- Holds a pivot pin in the fork of a centrifuge arm, so that it can neither slide out nor turn.
- Origin: the pin's centre, on the fork's flat outer face. The pin is 70 mm in diameter and ends flush with that face.
- The pin's end has two M10 threads, 18 mm either side of centre along one line.
- The fork has four M10 threads at ±44 mm in both directions.
- The flat is 123 mm high. Along the arm it runs 70 mm one way and 105 mm the other.
- The pivot is 1,185 mm from the spin axis at 345 rpm, so the part feels 158 g in its own plane. The pin's load across its axis goes straight into the fork.
- It comes off whenever the basket is removed.
- Yearly need: six.

A flat plate does this job, so I laser-cut it from 12 mm S355 and drill six 11 mm holes. Two screws tie it to the pin and four to the fork; with both sets in, the pin can neither turn nor move lengthwise.

The plate is 112 mm square with 5 mm corners. That leaves 12 mm outside the centres of the fork screws and still fits on the 123 mm flat. It covers the 70 mm bore completely, so the pin could not slide outward even if its own two screws were lost.

It weighs about 1.1 kg, and 158 g makes that 1.7 kN, under 0.5 kN for each fork screw. With M10 × 25 screws, a 12 mm plate leaves 13 mm of thread engaged.

The part in CadQuery (millimetres):

```python
"""Keeper."""

import cadquery as cq


def corners(x, y):
    return [(x, y), (-x, y), (-x, -y), (x, -y)]


CLEAR = {3: 3.4, 4: 4.5, 5: 5.5, 6: 6.6, 8: 9, 10: 11, 12: 13.5, 16: 17.5, 20: 22, 24: 26, 30: 33}
PIN_HOLES, KEEPER_HOLES = [(18, 0), (-18, 0)], corners(44, 44)
KEEPER_W, KEEPER_T = 112, 12

result = (
    cq.Workplane("XY")
    .rect(KEEPER_W, KEEPER_W)
    .extrude(KEEPER_T)
    .edges("|Z")
    .fillet(5)
    .faces(">Z")
    .workplane(origin=(0, 0, KEEPER_T))
    .pushPoints(PIN_HOLES + KEEPER_HOLES)
    .hole(CLEAR[10])
)
```
